Please design the piece that holds a 29 kg servomotor on a robot's elbow, in line with the reducer that it drives. The gear's length fixes the distance: the motor's face stands 74 mm out from the elbow's face.

**Elbow side:** land Ø270, bore Ø228 H7. The reducer begins 7 mm inside the bore. Twelve M12 screws on Ø250, from 15°, pass through your piece and the elbow into the reducer's case. They are of grade 12.9, and their grip also holds the case against the joint's peak torque of 12 000 N m.

**Motor side:** pilot Ø114.3 × 5, four M12 on Ø200 at 45°. The motor's O-ring seals on your face, inside Ø130.

An Ø52 gear turns inside, and the space round it holds the reducer's grease. Fill it through an M10 nipple on the side, at 0°. Flange sealant closes the joint with the elbow. Peak motor torque is 75 N m. The screws go in before the motor does. 400 a year.

This is a thick-walled spool, so I cast it in grey iron and turn it. From solid bar most of the metal would end up as chips. The motor loads the piece little; the twelve screws load it most. Fully tightened, each pulls about 70 kN, and its head presses on 90 mm² of the flange with 780 MPa. EN-GJL-250 bears 850, so the iron must be of that grade.

The body is Ø224 over a bore of Ø176. That 24 mm wall leaves 6 mm on each side of the motor's M12 threads. It also keeps 4 mm clear of the Ø18 heads of the twelve screws, which sit on a 20 mm flange of Ø280. The flange bears on a raised face of Ø268, inside the elbow's land.

A spigot of Ø227.96, 6 long, centres the piece and stops 1 mm short of the reducer. At the other end a bore of Ø114.3, 14 deep, centres the motor. The nipple's thread runs on as an 8 mm hole into the grease space.

The part in build123d (millimetres):

```python
"""J3 adapter: holds the motor of the robot's third joint on the elbow.
z = 0 is the motor's face, and z points toward the elbow, whose face lies at z = 74."""

import math
from typing import NamedTuple
from build123d import *

class Holes(NamedTuple):
    """Like holes in a face that looks along way. kind: drill, ream, pin (reamed to its floor) or tap;
    head: a counterbore (across, deep); flat: a flat-bottomed drill, where the wall has no room for a point."""
    name: str
    way: str
    level: float
    spots: list
    d: float
    depth: float
    kind: str = "drill"
    head: tuple = ()
    flat: bool = False


class Seat(NamedTuple):
    """A bored seat from its mouth at level down to floor; opening is the hole that the floor already has."""
    name: str
    way: str
    level: float
    floor: float
    d: float
    opening: float = 0
    at: tuple = (0, 0)
    lead: float = 0.5
    island: bool = False  # something stands inside the opening
    ground: bool = False
    slope: float = 45  # of the lead-in, against the axis


class Turned(NamedTuple):
    """Steps (diameter, up to z) or tapers (diameter, diameter, up to z) from z = 0, outside and inside."""
    outside: list
    inside: list = ()


class Reducer(NamedTuple):
    """A cycloidal reducer; z = 0 is the mounting face of its case, and the carrier's output face looks up."""
    case: list
    carrier: tuple
    bore: float
    case_holes: Holes
    bolts: Holes
    dowel: tuple  # diameter, length, depth in the casting
    dowel_angles: tuple = (0, 150)  # on the bolt circles of case and carrier
    ports: list = ()  # tapped holes for grease and covers


class Motor(NamedTuple):
    """A servomotor; z = 0 is its flange face, and the shaft points up."""
    frame: float
    corner: float
    stator: float
    brake: float
    encoder: float
    pilot: float
    circle: float
    screw: int
    flange: float
    shaft: float
    shaft_end: float
    key: float
    end_screw: int
    plug: float
    seal: tuple  # bore of the O-ring, and level of the face that holds it


def grease_port(way, level, at, depth=12):
    return Holes("grease port", way, level, [at], 10, depth, "tap")


def grease_way(port, depth):
    """A port, and the way drilled on from it into the grease room."""
    return [port, port._replace(d=8, depth=depth, kind="drill")]


def polar(radius, angles, at=(0, 0)):
    return [(at[0] + radius * math.cos(math.radians(a)), at[1] + radius * math.sin(math.radians(a))) for a in angles]


def circle_of(count, d, start=0.0, at=(0, 0)):
    return polar(d / 2, [start + 360 * k / count for k in range(count)], at)


def posts(d, spread, count=3):
    """That many bolts through each of a carrier's three posts."""
    return polar(d / 2, [post + (k - (count - 1) / 2) * spread for post in (90, 210, 330) for k in range(count)])


PITCH = {4: 0.7, 5: 0.8, 6: 1, 8: 1.25, 10: 1.5, 12: 1.75, 16: 2, 20: 2.5}
CLEAR = {4: 4.5, 5: 5.5, 6: 6.6, 8: 9, 10: 11, 12: 13.5, 16: 17.5, 20: 24}
EDGE = 0.5  # chamfer on turned edges; the casting's small fillets are left out
PILOT_PLAY = 0.04
LARGE = Motor(frame=174, corner=116, stator=160, brake=200, encoder=232, pilot=114.3, circle=200, screw=12, flange=18,
              shaft=32, shaft_end=55, key=10, end_screw=8, plug=46, seal=(120, 0))
MAIN_DOWEL = (10, 20, 12)
J3_RV = Reducer([(228, -33, 0), (274, 0, 43), (240, 43, 68)], (214, -31, 77), 54,
                Holes("J3 case", "-z", 0, circle_of(12, 250, 15), 12, 26, "tap"),
                Holes("J3 carrier", "-z", -31, posts(170, 22, 4), 16, 109, head=(26, 23)), MAIN_DOWEL)
J3_PILOT = J3_RV.case[0][0]
J3_ADAPTER = Turned([(224, 54), (280, 72), (268, 74), (J3_PILOT - PILOT_PLAY, 80)], [(LARGE.pilot, 14), (176, 80)])
MOTOR_TAPS = Holes("motor screws", "-z", 0, circle_of(4, LARGE.circle, 45), 12, 20, "tap")
J3_ADAPTER_HOLES = [MOTOR_TAPS, Holes("flange screws", "-z", 54, J3_RV.case_holes.spots, CLEAR[12], 21)]
J3_INLET = grease_port("+x", 112, (0, 40))
J3_WAY = grease_way(J3_INLET, 26)
ADD = Mode.ADD
CUT = Mode.SUBTRACT
DRILL_POINT = 0.3  # of the diameter, at 118 degrees


def point(axis, level, at=(0, 0)):
    place = list(at)
    place.insert("xyz".index(axis[-1]), level)
    return Vector(place)


def unit(way):
    return point(way, -1 if way[0] == "-" else 1)


def stand(way, level=0, at=(0, 0), turn=0):
    """The place of a round piece whose own z looks along way."""
    return Plane(point(way, level, at), x_dir=point(way, 0, (1, 0)), z_dir=unit(way)).location * Rot(Z=turn)


def revolved(profile, angle=360):
    """A profile of (radius, z) turned about z."""
    return Solid.revolve(Face(Wire.make_polygon([(r, 0, z) for r, z in profile])), angle, Axis.Z)


def spun(axis, profile, at=(0, 0), mode=ADD):
    """A profile of (radius, level) turned about the axis."""
    return add(stand(axis, 0, at) * revolved(profile), mode=mode)


def drilled(holes):
    """Diameter and depth of the drill that comes first."""
    if holes.kind == "tap":
        return round(holes.d - PITCH[holes.d] + 0.01, 1), holes.depth + (2 if holes.flat else 3) * PITCH[holes.d]
    d = holes.d - 0.3
    return {"ream": (d, holes.depth + 2), "pin": (d, holes.depth - DRILL_POINT * d), "drill": (holes.d, holes.depth)}[holes.kind]


def machine(*cuts):
    """Takes seats and holes out of the piece."""
    for cut in cuts:
        if isinstance(cut, Seat):
            r, depth = cut.d / 2, abs(cut.level - cut.floor)
            mouth = [(r + cut.lead, 0), (r, -cut.lead / math.tan(math.radians(cut.slope)))] if cut.lead else [(r, 0)]
            inner = (cut.opening / 2 - 1) * cut.island
            add(stand(cut.way, cut.level, cut.at) * revolved([(inner, 0), *mouth, (r, -depth), (inner, -depth)]), mode=CUT)
        elif isinstance(cut, Holes) and cut.kind == "pin":
            machine(*[Seat(cut.name, cut.way, cut.level, cut.level + cut.depth, cut.d, at=at, lead=0) for at in cut.spots])
        elif isinstance(cut, Holes):
            d, depth = drilled(cut)
            steps = [step for step in (cut.head, cut.kind != "drill" and (cut.d, cut.depth), d and (d, depth)) if step]
            profile = [(0, 0)]
            for across, deep in steps:
                profile += [(across / 2, profile[-1][1]), (across / 2, -deep)]
            tool = revolved([*profile, (0, profile[-1][1] - DRILL_POINT * d * (not cut.flat))])
            add([stand(cut.way, cut.level, at) * tool for at in cut.spots], mode=CUT)


def contour(steps, bore=False):
    """The (radius, z) line of a turned outside or bore, with its edges chamfered."""
    sign, line, z = -1 if bore else 1, [], 0
    for k, step in enumerate(steps):
        first, last, end = step[0] / 2, step[-2] / 2, step[-1]
        before = sign * (first - steps[k - 1][-2] / 2) if k else EDGE
        after = sign * (last - steps[k + 1][0] / 2) if k + 1 < len(steps) else EDGE
        a, b = (min(EDGE, max(rise, 0)) if first == last > 0 else 0 for rise in (before, after))
        line += [(first - sign * a, z), (first, z + a), (last, end - b), (last - sign * b, end)]
        z = end
    return [p for k, p in enumerate(line) if not k or math.dist(p, line[k - 1]) > 1e-6]


def turn(shape):
    outside = contour(shape.outside)
    inside = contour(shape.inside or [(0, outside[-1][1])], bore=True)
    return spun("z", outside + inside[::-1])


with BuildPart() as adapter:
    turn(J3_ADAPTER)
    machine(*J3_ADAPTER_HOLES, *J3_WAY)

result = adapter.part
```
